- Lower half of a robotic mower's sealed hull; 40,000 a year. Millimetres from mid-length, centreline and ground; nose toward −x.
- Upper half closes it at z 150 on a 4 mm foam cord.
- Wheel drives: axis x 136, z 108; flanges at y ±150, spigot Ø47 × 8, fixings at ±24.
- Casters: swivels at x −210, y ±134; bearings Ø19 × 6 from z 115 and 144; seal Ø20 × 5 from z 108. Tyres sweep 67 round them, up to z 90.
- Cutter at x −82: Ø58 carriage passes the floor; pins Ø6 at y ±60; guide feet at z 127.5; bellows flange Ø112 under z 112.
- Battery 69.5 × 93 × 19.5 at x 177, changed from below through a gasketed hatch; its socket snaps into a Ø12 hole in the bay's roof at (177, 46.5).
- Boards: 160 × 94 upright at x 234; 26 × 88 flat at x −205, z 110.
- Floor openings: Ø16 at (180, 90), (−192, −60); 19.2 × 13 at (180, −90); Ø20 vent at (106, 0).
- 192 N on any wheel, caster trail 22; carried by the rear, 96 N. Sun, splashes.

One piece must hold wheels, drives and cutter in line and keep water out. At 40,000 a year I mould it in ASA, which stands sunlight, with 3.5 mm walls.

- The floor steps. It lies at z 58 at the rear for drives and battery, at 96 in front so that the caster tyres pass below, and at 112 over the bellows.
- The battery bay is a pocket open downward, so changing the battery doesn't uncover the electronics.
- Ribbed outriggers carry the casters. 192 N at 22 mm trail is 4.2 N m; with bearing centres 29 mm apart, each bearing takes about 146 N.
- Collars on the side walls take the drive spigots, with a screw boss at each fixing.
- The rim groove is 4.2 wide and 2.8 deep, which squeezes the cord by 30%.
- The rear wall has a 124 × 19 mm opening as a carrying grip.

Side slides form the drive seats, and a rear slide the grip.

CAD program (build123d, mm):

```python
"""Lower chassis."""

import functools
import math
from build123d import *

WALL = 3.5  # the hull's walls
THIN = 2.5  # wall of the hollow columns
RIB = 2
DRAFT = 1
RIB_DRAFT = 0.6
CORNER, SMALL_CORNER, RIB_CORNER = 1.8, 1.2, 0.6  # inside radii: half of WALL, half of THIN, and at a rib's root
LEAD_IN = 0.5  # chamfer at the mouth of a pin's hole
PILOT = 3.3
BOSS = 8.6
SMALL_PILOT = 2.3
SMALL_BOSS = 6.4
PCB = 1.6
TUB = [(-228, 52, 12), (-190, 88, 20), (80, 138, 60), (222, 138, 12), (250, 110, 12)]  # outer wall at the rim: x, y, corner radius
RIM_Z, FLOOR_Z, FRONT_FLOOR_Z, RAMP_X = 150, 58, 96, (42, 84)
FLANGE = 6
GROOVE_WIDE = 4.2
GROOVE_DEEP = 2.8
RIM_SCREWS = [(x, s * y) for x, y in ((-238.5, 30), (-165, 103.5), (-60, 123), (40, 141.5), (88, 148.5), (190, 148.5), (260.5, 70)) for s in (1, -1)]
APRON = [(222, 144, 0), (279, 144, 36)]
APRON_TOP, GRIP_Z, GRIP_WIDE, GRIP_HIGH = 170, 134, 124, 19
BAY_X, BAY_LONG, BAY_WIDE, BAY_TOP, BAY_CORNER = 177, 70, 112, 80.5, 2.2  # battery bay, open below
BAY_SCREWS = [(BAY_X + a * 44, b * 45) for a in (1, -1) for b in (1, -1)]
PACK, PACK_Y, BAY_HOLE, BAY_HOLE_D = (69.5, 93, 19.5), -9.4, (BAY_X, 46.5), 12  # five 18650 cells side by side
VENT, VENT_D, VENT_TOP = (106, 0), 20, 68
SWITCH_AT, USB_AT, CHARGE_AT, PORT_D = (180, -90), (180, 90), (-192, -60), 16  # in the floor, reached from below
MAIN_X, MAIN_Z, MAIN_SIZE, MAIN_STEP = 234, 66, (160, 94), (8, 20)  # stands across the rear, its upper corners stepped
CLIP_Y = 93
CLIP_Z = MAIN_Z + MAIN_SIZE[1] - MAIN_STEP[1]
LOOP_AT = (-205, 0, 110)
LOOP_HOLES = [(0, 39), (0, -39)]
AXLE_X, AXLE_Z = 136, 108
DRIVE_Y, DRIVE_SCREW, SPIGOT_D = 150, 24, 47  # flange of the drive housing
MOTOR_D = 38
BEARING_D = 19
BEARING_WIDE = 6
CASTER_X = -210
CASTER_Y = 134
CASTER_SEAL_Z, CASTER_BEARINGS = 108, (115, RIM_Z - BEARING_WIDE)
CUT_X = -82
CUP_D = 58
DOME_FLOOR_Z, DOME_FLOOR_D = 112, 144  # the tub's raised floor over the bellows
GUIDE_Y = 60
GUIDE_PIN = (6, 85)
PIN_SEAT = 5
GUIDE_Z = 127.5
GUIDE_SCREWS = [(a * 59, b * 24) for a in (1, -1) for b in (1, -1)]
RING_SCREW_R = 61.5
RING_SCREW_COUNT = 6


def tan(degrees):
    return math.tan(math.radians(degrees))


def polar(r, degrees, x=0, y=0):
    return x + r * math.cos(math.radians(degrees)), y + r * math.sin(math.radians(degrees))


def around(count, start=0):
    return [start + 360 * k / count for k in range(count)]


def both(half):
    """The whole outline from its right half, given from front to rear; counter-clockwise."""
    return [(p[0], -p[1], *p[2:]) for p in half] + [p for p in reversed(half) if p[1]]


def oblong(long, wide, r, x=0, y=0):
    return [(x + a * long / 2, y + b * wide / 2, r) for a, b in ((-1, -1), (1, -1), (1, 1), (-1, 1))]


def rounded(points, radii, closed=True):
    """Straight lines through points, their corners rounded."""
    points, corners = [Vector(p) for p in points], []
    for k, (p, r) in enumerate(zip(points, radii)):
        if r <= 0 or not closed and k in (0, len(points) - 1):
            corners.append((p, None, p))
            continue
        a, b = (points[k - 1] - p).normalized(), (points[(k + 1) % len(points)] - p).normalized()
        half = math.acos(a.dot(b)) / 2
        corners.append((p + a * (r / math.tan(half)), p + (a + b).normalized() * (r / math.sin(half) - r), p + b * (r / math.tan(half))))
    edges = []
    for k, (start, middle, end) in enumerate(corners):
        if middle is not None:
            edges.append(Edge.make_three_point_arc(start, middle, end))
        if closed or k < len(corners) - 1:
            edges.append(Edge.make_line(end, corners[(k + 1) % len(corners)][0]))
    return Wire(edges)


def plan(corners, z=0, grow=0):
    """A level face from counter-clockwise corners (x, y, radius), offset outward by grow."""
    flat, points, radii = [Vector(c[0], c[1], z) for c in corners], [], []
    for k, p in enumerate(flat):
        a, b = (p - flat[k - 1]).normalized(), (flat[(k + 1) % len(flat)] - p).normalized()
        out = (a + b).cross(Vector(0, 0, 1)) / (1 + a.dot(b))
        r = corners[k][2] if len(corners[k]) > 2 else 0
        points.append(p + out * grow)
        radii.append(max(r + math.copysign(1, a.cross(b).Z) * grow, 0.3) if r else 0)
    return Face(rounded(points, radii))


def profile(*corners, y=0):
    """An upright face from corners (x or r, z, radius), to revolve or to extrude along y."""
    return Face(rounded([(c[0], y, c[1]) for c in corners], [c[2] if len(c) > 2 else 0 for c in corners]))


def across(corners, y0, y1):
    """A side profile drawn out from y0 to y1."""
    return Solid.extrude(profile(*corners, y=y0), (0, y1 - y0, 0))


def turned(*corners, at=(0, 0, 0)):
    return Solid.revolve(profile(*corners), 360, Axis.Z).moved(Location(Vector(at)))


def drafted(corners, z0, z1, draft=DRAFT, grow=0):
    """A prism that narrows from z0 toward z1."""
    faces = plan(corners, z0, grow), plan(corners, z1, grow - abs(z1 - z0) * tan(draft))
    return Solid.make_loft([f.outer_wire() for f in faces], ruled=True)


def peg(d, z0, z1, at=(0, 0), draft=RIB_DRAFT):
    """A boss, pin or hole of diameter d at z0 that narrows toward z1."""
    return turned((0, z0), (d / 2, z0), (d / 2 - abs(z1 - z0) * tan(draft), z1), (0, z1), at=at[:2])


def boss(d, root, tip, r, at=(0, 0), draft=RIB_DRAFT):
    """A peg that blends into the wall at root with radius r."""
    sunk, foot = root - math.copysign(1, tip - root), d / 2 + r + 0.1
    return turned((0, sunk), (foot, sunk), (foot, root), (d / 2, root, r), (d / 2 - abs(tip - root) * tan(draft), tip), (0, tip), at=at[:2])


def bore(d, z0, z1, at=(0, 0)):
    return peg(d, z0, z1, at, 0)


def bore_y(d, y0, y1, x, z):
    return Solid.make_cylinder(d / 2, abs(y1 - y0), Plane((x, min(y0, y1), z), z_dir=(0, 1, 0)))


def lead_in(d, z, way, at=(0, 0)):
    """The chamfer at a hole's mouth on z; the hole runs up (1) or down (-1) from there."""
    return turned((0, z), (d / 2 + LEAD_IN, z), (d / 2, z + way * LEAD_IN), (0, z + way * LEAD_IN), at=at)


def rib(a, b, root, tip, t=RIB):
    """A drafted rib from a to b in plan, t thick at its tip."""
    a, b = Vector(a), Vector(b)
    way = Location((a + b) / 2, (0, 0, math.degrees(math.atan2(b.Y - a.Y, b.X - a.X))))
    return drafted(oblong((b - a).length, t, 0), tip, root, -RIB_DRAFT).moved(way)


def web(a, b, root, tip, t=RIB):
    """A rib between two walls that blends into the floor at root."""
    a, b, half = Vector(a), Vector(b), t / 2 + abs(tip - root) * tan(RIB_DRAFT)
    foot, sunk = half + RIB_CORNER + 0.1, root - math.copysign(1, tip - root)
    side = [(t / 2, tip), (half, root, RIB_CORNER), (foot, root), (foot, sunk)]
    way = Location(a, (0, 0, math.degrees(math.atan2(b.Y - a.Y, b.X - a.X)) - 90))
    return across([*side, *((-x, *rest) for x, *rest in reversed(side))], 0, (b - a).length).moved(way)


def pair(*shapes):
    """Features of the right half, and their mirror images."""
    return [*shapes, *(s.mirror(Plane.XZ) for s in shapes)]


def level_faces(form, z):
    return form.faces().filter_by(Axis.Z).filter_by_position(Axis.Z, z - 0.01, z + 0.01)


def capped(form, z, r):
    """Rounds the rim of a form's level face at z."""
    return form.fillet(r, [edge for face in level_faces(form, z) for edge in face.outer_wire().edges()])


def footed(form, z, r):
    """Rounds the foot of all that stands on a form's level face at z."""
    return form.fillet(r, [edge for face in level_faces(form, z) for wire in face.inner_wires() for edge in wire.edges()])


def creases(form, least=25):
    """The edges at which two faces meet at an angle of at least so many degrees."""
    sides = {}
    for face in form.faces():
        for edge in face.edges():
            sides.setdefault(edge, []).append(face)
    return ShapeList(edge for edge, faces in sides.items() if faces[0].normal_at(edge @ 0.5).get_angle(faces[-1].normal_at(edge @ 0.5)) > least)


def blended(base, r, *features):
    """Adds features to a base, and rounds the seams between them."""
    form, old = base.fuse(*features).solid(), [edge for shape in (base, *features) for edge in shape.edges()]
    return form.fillet(r, [edge for edge in creases(form) if all(other.distance_to(edge @ 0.4) > 0.001 for other in old)])


def tub(t, top=RIM_Z):
    """The lower chassis, t inside its outer face."""
    form = drafted(both(TUB), top, FLOOR_Z + t, DRAFT, (top - RIM_Z) * tan(DRAFT) - t)
    front = across([(-300, 40), (RAMP_X[1] + 0.4 * t + 18, 40), (RAMP_X[1] + 0.4 * t - 1, FLOOR_Z + t + 1), (RAMP_X[0] + 0.4 * t, FRONT_FLOOR_Z + t, 12 + t), (-300, FRONT_FLOOR_Z + t)], -160, 160)
    edge = across([(108 - 1.4 * t, FLOOR_Z - 10), (148, FLOOR_Z - 10), (148, FLOOR_Z + 30 + 1.4 * t)], -300, 0).rotate(Axis.Z, 90)
    dome = peg(DOME_FLOOR_D + 2 * t + 1, FRONT_FLOOR_Z - 5, DOME_FLOOR_Z + t, (CUT_X, 0), 2)
    bay = drafted(oblong(BAY_LONG, BAY_WIDE, BAY_CORNER, BAY_X), BAY_TOP + t, FLOOR_Z - 5, -DRAFT, t)
    form, bend = form.cut(front, *pair(edge)).solid(), CORNER + WALL - t
    form = form.fillet(bend, creases(form).filter_by_position(Axis.Z, FLOOR_Z - 1, FRONT_FLOOR_Z + t + 1))
    form = footed(form.cut(capped(dome, DOME_FLOOR_Z + t, CORNER + t), capped(bay, BAY_TOP + t, CORNER + t)).solid(), FRONT_FLOOR_Z + t, bend)
    return footed(form, FLOOR_Z + t, bend) if t else form  # outside, the bay's mouth stays square for its gasket


def flanged_tub():
    flange = Solid.make_loft([plan(both(TUB), RIM_Z - drop, grow).outer_wire() for drop, grow in ((6.5, -0.6), (5.2, FLANGE - 0.1), (0, FLANGE))], ruled=True)
    form = tub(0).fuse(flange).solid()
    return form.fillet(CORNER, creases(form).filter_by_position(Axis.Z, RIM_Z - 6.5, RIM_Z - 6))


def rim_band(inner, outer, z0, z1):
    return Solid.extrude(Face(plan(both(TUB), z0, outer).outer_wire(), [plan(both(TUB), z0, inner).outer_wire()]), (0, 0, z1 - z0))


def toward_wall(x, y, gap):
    """The point on the way from a rim screw to the tub, gap outside the wall."""
    wall = plan(both(TUB), 0, gap).outer_wire().closest_points(Vertex(x, y, 0))[0]
    return wall.X, wall.Y


def side_peg(d, y0, y1, x, z, draft=RIB_DRAFT):
    """A peg along y that narrows from y0 toward y1."""
    return peg(d, y0, y1, (0, 0), draft).rotate(Axis.X, -90).moved(Location((x, 0, z)))


DRIVE_SCREWS = [(a * DRIVE_SCREW, b * DRIVE_SCREW) for a in (1, -1) for b in (1, -1)]
PAD_ROOT = TUB[3][1] - 2.2  # inside the tub's side wall


def drive_pad():
    """Screw bosses for the right drive housing, and their webs to its collar."""
    wall = PAD_ROOT
    webs = [rib(polar(26, a), polar(30.5, a), wall, DRIVE_Y - 1).rotate(Axis.X, -90).moved(Location((AXLE_X, 0, AXLE_Z))) for a in around(4, 45)]
    return [*webs, *(side_peg(BOSS + 0.3, wall, DRIVE_Y, AXLE_X + x, AXLE_Z + z) for x, z in DRIVE_SCREWS)]


def drive_bores():
    holes = [bore_y(PILOT, DRIVE_Y - 11.5, DRIVE_Y, AXLE_X + x, AXLE_Z + z) for x, z in DRIVE_SCREWS]
    return [side_peg(SPIGOT_D + 0.6, DRIVE_Y, DRIVE_Y - 18, AXLE_X, AXLE_Z), bore_y(SPIGOT_D + 3.2, DRIVE_Y - 2.7, DRIVE_Y, AXLE_X, AXLE_Z), *holes]


def outrigger():
    """Carries the right caster: a plate at the rim, ribs under it and the bearing tube."""
    at, root = (CASTER_X, CASTER_Y), RIM_Z - WALL
    plate = [(-226, 58), (-192, 90), (-112, 104), (CASTER_X + 6, CASTER_Y + 19, 16), (CASTER_X - 16, CASTER_Y + 12, 14)]
    ends = [(-215, 64), (-186, 87.5), (-120, 99.8)]
    ribs = [web(Vector(at) + (Vector(p) - Vector(at)).normalized() * 11, p, root, RIM_Z - 26, 2.2) for p in ends]
    return [drafted(plate, RIM_Z, RIM_Z - WALL, 2), *ribs, boss(26, root, CASTER_SEAL_Z, SMALL_CORNER, at)]


def caster_bore():
    low, high = CASTER_BEARINGS
    r = BEARING_D / 2 - 0.02
    steps = [(0, CASTER_SEAL_Z), (10.4, CASTER_SEAL_Z), (9.98, CASTER_SEAL_Z + 0.5), (9.98, CASTER_SEAL_Z + 5), (r, CASTER_SEAL_Z + 5), (r, low + BEARING_WIDE), (8.55, low + BEARING_WIDE), (8.8, high), (r, high), (r, RIM_Z - 0.4), (r + 0.4, RIM_Z), (0, RIM_Z)]
    return turned(*steps, at=(CASTER_X, CASTER_Y, 0))


def apron():
    """The rear wall with the carrying grip: it hangs from a deck at the rim and stands up behind it."""
    line = both(APRON)
    under, over = drafted(line, RIM_Z - WALL, FLOOR_Z - 1, -0.55, -WALL - 0.6), drafted(line, RIM_Z, APRON_TOP + 1, -DRAFT, -WALL)
    hanging = drafted(line, RIM_Z, FLOOR_Z, 0.55).cut(under.fillet(CORNER, creases(under).filter_by_position(Axis.Z, FLOOR_Z, RIM_Z)))
    standing = drafted(line, RIM_Z, APRON_TOP, DRAFT).cut(capped(over, RIM_Z, CORNER), across([(200, RIM_Z), (240, RIM_Z), (252, APRON_TOP + 1), (200, APRON_TOP + 1)], -160, 160))
    corner = across([(104, FLOOR_Z - 1), (150, FLOOR_Z - 1), (150, FLOOR_Z + 34)], -300, 0).rotate(Axis.Z, 90)
    return hanging.fuse(standing).cut(*pair(corner))


def grip(reach=0):
    opening = oblong(GRIP_HIGH, GRIP_WIDE, GRIP_HIGH / 2 - 0.5, -GRIP_Z)
    return drafted(opening, APRON[1][0] - 5, APRON[1][0] + 2 + reach, -DRAFT).rotate(Axis.Y, 90)


def at_cutter(points):
    return [(CUT_X + x, y) for x, y in points]


def clip_column(t):
    """A hollow column for the main board's clip."""
    at, top = (MAIN_X + PCB / 2, CLIP_Y), CLIP_Z - 14 - t
    return peg(16 - 2 * t, FLOOR_Z - 1, top, at, DRAFT) if t else boss(15.9, FLOOR_Z + WALL, top, SMALL_CORNER, at, DRAFT)


RING_SCREWS = [polar(RING_SCREW_R, a) for a in around(RING_SCREW_COUNT)]
PACK_STOP = PACK_Y + PACK[1] / 2 + 1.2
CABLE_CLIPS = [(-120, 88), (-20, 102), (-120, -88), (-20, -102), (33, 0)]


@functools.cache
def make_lower_chassis():
    floor, front, raised = FLOOR_Z + WALL, FRONT_FLOOR_Z + WALL, DOME_FLOOR_Z + WALL
    guides, loop_holes = at_cutter([(0, GUIDE_Y), (0, -GUIDE_Y)]), [(LOOP_AT[0] + x, y) for x, y in LOOP_HOLES]
    clip = (MAIN_X + PCB / 2, CLIP_Y)
    with BuildPart() as chassis:
        add(blended(flanged_tub(), 1, *pair(side_peg(SPIGOT_D + 9, PAD_ROOT, DRIVE_Y, AXLE_X, AXLE_Z))))  # with the drives' collars
        # Screw lugs, outriggers, apron and drive pads
        add([peg(BOSS + 0.3, RIM_Z, RIM_Z - 14, p) for p in RIM_SCREWS] + [rib(p, toward_wall(*p, -1.2), RIM_Z - 1, RIM_Z - 13) for p in RIM_SCREWS])
        add([*pair(*outrigger(), *drive_pad()), apron()])
        add(tub(WALL, RIM_Z + 5), mode=Mode.SUBTRACT)
        add([rim_band(-1, GROOVE_WIDE - 1, RIM_Z - GROOVE_DEEP, RIM_Z), *pair(caster_bore(), *drive_bores()), grip()], mode=Mode.SUBTRACT)
        # Bosses for the height unit, the bellows ring, the loop board and the battery hatch
        bosses = [(p, raised, GUIDE_Z) for p in at_cutter(GUIDE_SCREWS)] + [(p, raised, raised + 9) for p in at_cutter(RING_SCREWS)] + [(p, floor, floor + 11) for p in BAY_SCREWS]
        add([boss(BOSS + 0.3, z0, z1, RIB_CORNER, p) for p, z0, z1 in bosses] + [peg(SMALL_BOSS + 0.3, front - 1, LOOP_AT[2], p) for p in loop_holes])
        add([peg(11, raised - 1, raised + PIN_SEAT, p) for p in guides] + [rib(polar(4.5, a, *p), polar(8.5, a, *p), raised - 1, raised + 3, 1.6) for p in guides for a in around(4, 45)])
        # Columns, foot slots and backing ribs for the main board
        add(pair(clip_column(0), peg(BOSS + 0.3, CLIP_Z - 15, CLIP_Z, clip)))
        for y in (28, 66):
            add(pair(rib((MAIN_X - 4.2, y), (MAIN_X - 0.2, y), floor - 1, MAIN_Z + 3), rib((MAIN_X - 4, y), (MAIN_X + 5, y), floor - 1, MAIN_Z)))
            add(pair(drafted(oblong(11, 1.7, 0, MAIN_X + PCB + 5.6, y), MAIN_Z + 3, floor - 1, -RIB_DRAFT)))
        # Cross ribs, motor cradles and cable clips
        add([web((x, -134), (x, 134), floor, FLOOR_Z + 22).cut(*pair(across([(112, FLOOR_Z - 4), (140, FLOOR_Z - 4), (140, FLOOR_Z + 24)], -300, 0).rotate(Axis.Z, 90))) for x in (88, 123)])
        add(pair(*(rib((AXLE_X - 14, y), (AXLE_X + 12, y), floor - 1, AXLE_Z - MOTOR_D / 2 - 0.4) for y in (72, 104))))
        add([rib((x - 4, y + s * 4), (x + 4, y + s * 4), front - 1, front + 12, 1.6) for x, y in CABLE_CLIPS for s in (1, -1)])
        add([boss(VENT_D + 8.3, floor, VENT_TOP, SMALL_CORNER, VENT), *(rib((BAY_X + s * 10, PACK_STOP), (BAY_X + s * 28, PACK_STOP), BAY_TOP + 1, BAY_TOP - 12) for s in (1, -1))])
        holes = [bore(PILOT, RIM_Z - 14, RIM_Z, p) for p in RIM_SCREWS] + [bore(PILOT, raised, GUIDE_Z, p) for p in at_cutter(GUIDE_SCREWS)]
        holes += [bore(PILOT, DOME_FLOOR_Z, raised + 7, p) for p in at_cutter(RING_SCREWS)] + [bore(PILOT, FLOOR_Z, floor + 9, p) for p in BAY_SCREWS]
        holes += [bore(SMALL_PILOT, front, LOOP_AT[2], p) for p in loop_holes]
        holes += [cut for p in guides for cut in (bore(GUIDE_PIN[0] - 0.05, raised, raised + PIN_SEAT, p), lead_in(GUIDE_PIN[0] - 0.05, raised + PIN_SEAT, -1, p))]
        holes += pair(clip_column(THIN), bore(PILOT, CLIP_Z - 14, CLIP_Z, clip))
        holes += [bore(CUP_D + 6, DOME_FLOOR_Z, raised, (CUT_X, 0)), bore(BAY_HOLE_D, BAY_TOP, BAY_TOP + WALL, BAY_HOLE), bore(PORT_D, FLOOR_Z, floor, USB_AT), bore(PORT_D, FRONT_FLOOR_Z, front, CHARGE_AT)]
        holes += [bore(VENT_D, FLOOR_Z, floor, VENT), peg(VENT_D + 3, floor, VENT_TOP, VENT, -DRAFT), drafted(oblong(19.2, 13, 0, *SWITCH_AT), FLOOR_Z, floor, 0)]
        add(holes, mode=Mode.SUBTRACT)
    return chassis.part


result = make_lower_chassis()
```
